In a prosthetic hand's forearm, five finger cords pull a small carriage forward and one adjusting line pulls it back. Datum: the plane of the cords.

- Cords: 0.8 mm, side by side at 6 mm pitch, fanning in from the front.
- Each pulls through a spring, 4.9 mm outside and 14.3 mm long as fitted. Behind it sits a ferrule with a 4.9 x 1 mm head, then a knot. After 2.9 mm of give, at 35 N, the ferrule's end (about 2 mm²) lands on the carriage.
- Line: 1 mm, round a 3 x 6 mm steel pin on the centreline, both runs leading rearward.
- Track: 47 mm long, 31.7 mm wide, from 3.4 mm below datum to 2.85 above, upper corners bevelled by 2.6. Behind it is a way 11 mm wide and 5.8 long.
- Travel: 25 mm.
- Load: 110 N in all; rarely 200 N on one cord.
- Springs are fitted from above. 200 a year; damp.

A track of 47 mm and a travel of 25 leave 22 mm for the body. Spring and ferrule head take 15.3 mm of it, behind a 2.2 mm front wall, and the knot sits in a narrower slot behind them.

Five open troughs, 5.2 mm wide, let the springs drop in. At 6 mm pitch this leaves walls of only 0.8 mm between them. Walls and floor together still have about 60 mm² to pass the pull from the front wall to the rear, or 2 MPa in plain tension at 110 N. The rare 200 N comes on one cord, though, and falls mostly on that cord's own trough. An outer trough with both its walls has about 16 mm², or 13 MPa. The cord also pulls 1.6 mm above the middle of that section, and if no neighbour helped, bending would bring the top of the wall to about 50 MPa, which is about the strength of sintered PA12. The front wall and the floor hand part of the pull to the other troughs, but I have no sum for how much. So a printed carriage must hold 200 N on an outer cord before the first one is worn. The cord holes are 1.5 mm and flare at the front, because the outer cords arrive at an angle.

The line's pin stands in a rounded lug at the rear, with a groove for the line at cord height. At 200 N the pin bears on 3 x 4.5 mm, or 15 MPa.

Sintered PA12 slides well, does not rust and needs no tool for these troughs. Besides the trough walls, its weak point is the ferrule's small end: the rare 200 N pull will press a mark into the front wall. I accept that, since ordinary grips stay on the spring.

CAD program (build123d, mm):

```python
"""Cord joiner. A sledge with a trough for each cord's spring. The adjusting line draws it by the pin in its lug."""

from build123d import *

SNUG = 0.1  # a side, in printed pockets
PIN_D = 3
CORD_BORE = 1.5
LONG, SHORT = 38, 31  # finger sizes, which do not shape this part: only the names below count, a trough each
FINGERS = {
    "index": ((93.4, -32.2, 6.5), -1, 0, LONG, 32),
    "middle": ((93.6, -13.4, 6.5), -1, 1.5, LONG, 35),
    "ring": ((93.2, 5.6, 4.5), 1.5, 3, LONG, 39.3),
    "little": ((91.6, 23.2, 1), 1, 1, SHORT, 36.8),
}
CORD_SPRING_L = 14.3
FERRULE_HEAD_T = 1
JOINER_L = 22
JOINER_W = 31.2
JOINER_Z = (-3.4, 2.6)
JOINER_BEVEL = 2.6
JOINER_WALL, TROUGH_W, TROUGH_PITCH, CORD_KNOT = 2.2, 5.2, 6, 2.8
JOINER_LUG_W = 8
JOINER_PIN_X = 23.6
FERRULE_X = JOINER_WALL + CORD_SPRING_L + FERRULE_HEAD_T
ALONG = Rot(0, 90, 0)  # turns Z onto X
TROUGHS = {n: (k - 2) * TROUGH_PITCH for k, n in enumerate([*reversed(FINGERS), "thumb"])}


def block(x0, x1, y0, y1, z0, z1, mode=Mode.ADD):
    with Locations((x0, y0, z0)):
        Box(x1 - x0, y1 - y0, z1 - z0, align=Align.MIN, mode=mode)


def slot(x0, x1, width, z0, z1):
    block(x0, x1, -width / 2, width / 2, z0, z1, Mode.SUBTRACT)


def rod(d, z0, z1, mode=Mode.ADD):
    with Locations((0, 0, (z0 + z1) / 2)):
        Cylinder(d / 2, abs(z1 - z0), mode=mode)


def bore(d, z0, z1):
    rod(d, z0, z1, Mode.SUBTRACT)


def countersink(d0, z0, d1, z1):
    with Locations((0, 0, (z0 + z1) / 2)):
        Cone(d0 / 2, d1 / 2, z1 - z0, mode=Mode.SUBTRACT)


def joiner_section(play):
    """Across the joiner, which slides on its floor."""
    with BuildSketch(Plane.YZ, mode=Mode.PRIVATE) as outline:
        with Locations((0, JOINER_Z[0])):
            Rectangle(JOINER_W + 2 * play, JOINER_Z[1] - JOINER_Z[0] + play, align=(Align.CENTER, Align.MIN))
        chamfer(outline.vertices().group_by(Axis.Y)[-1], JOINER_BEVEL)
    return outline.sketch


low, high = JOINER_Z
with BuildPart() as joiner:
    extrude(joiner_section(0), JOINER_L)
    chamfer(joiner.faces().sort_by(Axis.X)[0].edges(), 0.4)
    with BuildSketch(Plane.XY.offset(low)):
        SlotCenterPoint((JOINER_L, 0), (JOINER_PIN_X, 0), JOINER_LUG_W)
    extrude(amount=high - low)
    with Locations(*[(0, y) for y in TROUGHS.values()]):
        slot(JOINER_WALL, FERRULE_X, TROUGH_W, 0, high)
        slot(FERRULE_X, FERRULE_X + CORD_KNOT, CORD_KNOT, -CORD_KNOT / 2, high)
        with Locations(ALONG):
            bore(TROUGH_W, JOINER_WALL, FERRULE_X)
            bore(CORD_BORE, 0, JOINER_WALL)
            countersink(CORD_BORE + 1.2, 0, CORD_BORE, JOINER_WALL - 0.6)
    with Locations((JOINER_PIN_X, 0)):
        Hole((PIN_D + 2 * SNUG) / 2)
        bore(PIN_D + 2 * CORD_BORE, -CORD_BORE / 2, CORD_BORE / 2)
        slot(0, JOINER_LUG_W, PIN_D + 2 * CORD_BORE, -CORD_BORE / 2, CORD_BORE / 2)

result = joiner.part
```
